A drone's landing leg is bolted up against a 1.6 mm plate through a curved slot, and this piece spans the slot from above so that the screws can pull; 40,000 are needed a year. The slot is 8.5 mm wide on a 56 mm radius, with a 38° sweep between the centres of its round ends; with the arc's centre as origin and x through the slot's middle, M2.5 screws stand at (54.2, -14.8) and (55.4, 8.8), and the leg's 4 mm peg at (54.8, -3.0) rises 1.4 mm above the plate. Two of the four corners are mirror images, and a hard landing puts up to 73 N in one screw while the leg must not shift along the slot.

Pulling is easy; keeping the leg from creeping along the slot is the real task. A tongue 8.2 mm wide fills the slot from end to end with 0.15 mm of play, and a 4.2 mm hole in it takes the leg's peg. The tongue is 1.3 mm deep in a 1.6 mm plate, so the clamp bears on the plate and not on the leg.

Above it, a curved bar 13.5 mm wide overlaps the slot by 2.5 mm on each side. It is 3.6 mm thick: 73 N across the 8.5 mm slot bends a 10 mm length, less the holes in it, to about 13 MPa.

Every hole is repeated in mirror image, so one piece serves all four corners and one mould is enough. I injection mould it in PA6-GF30, parted at the face that lies on the plate, with draft on bar and tongue.

The part in FreeCAD (millimetres):

```python
"""Slot clamp. Bridges a curved slot of the bottom plate. Its tongue fills the slot from end to end, and takes the leg's peg."""

import math

import FreeCAD as App
import Part
from FreeCAD import Vector

OUTER_SLOT_R = 56
OUTER_SLOT_W = 8.5
SLOT_SWEEP = 38
SLOT_ANGLES = (240, 300, 0, 60, 120)
LEG_Y = 46
RAIL_X = 30
LEG_HOLE_X = 9.9
LEG_HOLE_Y = 6.4
LEG_HOLE_D = 2.8
LEG_PEG_D = 4
PEG_PLAY = 0.2
SLOT_CLAMP_T, TONGUE_T = 3.6, 1.3


def discs(d, places, z, height):
    return [Part.makeCylinder(d / 2, height, Vector(x, y, z)) for x, y in places]


def curved_slot(radius, width, middle, sweep, z=0):
    def polar(r, angle, along=0):
        a = math.radians(angle)
        return Vector(r * math.cos(a) - along * math.sin(a), r * math.sin(a) + along * math.cos(a), z)

    start, end = middle - sweep / 2, middle + sweep / 2
    inner, outer = radius - width / 2, radius + width / 2
    arcs = [
        Part.Arc(polar(outer, start), polar(outer, middle), polar(outer, end)),
        Part.Arc(polar(outer, end), polar(radius, end, width / 2), polar(inner, end)),
        Part.Arc(polar(inner, end), polar(inner, middle), polar(inner, start)),
        Part.Arc(polar(inner, start), polar(radius, start, -width / 2), polar(outer, start)),
    ]
    return Part.Wire([arc.toShape() for arc in arcs])


def tapered_slot(width, height, taper):
    inset = abs(height) * math.tan(math.radians(taper))
    base = curved_slot(OUTER_SLOT_R, width, 0, SLOT_SWEEP)
    end = curved_slot(OUTER_SLOT_R, width - 2 * inset, 0, SLOT_SWEEP, height)
    return Part.makeLoft([base, end], True, True)


LEG_SCREWS = [(RAIL_X + i * LEG_HOLE_X, LEG_Y - i * LEG_HOLE_Y) for i in (1, -1)]
LEG_SLOT_ANGLE = SLOT_ANGLES[3]


def slot_clamp_holes(places):
    """Places on a leg as its slot sees them, and their mirror images, so that one clamp serves on every corner."""
    turn = App.Rotation(Vector(0, 0, 1), -LEG_SLOT_ANGLE)
    turned = [turn.multVec(Vector(x, y, 0)) for x, y in places]
    return [(at.x, side * at.y) for at in turned for side in (-1, 1)]


screws = discs(LEG_HOLE_D, slot_clamp_holes(LEG_SCREWS), -SLOT_CLAMP_T, 2 * SLOT_CLAMP_T)
pegs = discs(LEG_PEG_D + PEG_PLAY, slot_clamp_holes([(RAIL_X, LEG_Y)]), -SLOT_CLAMP_T, 2 * SLOT_CLAMP_T)

clamp = tapered_slot(OUTER_SLOT_W + 5, SLOT_CLAMP_T, 2).cut(screws)
tongue = tapered_slot(OUTER_SLOT_W - 0.3, -TONGUE_T, 5).cut(screws)

result = clamp.fuse(tongue).cut(pegs)
Part.show(result)
```
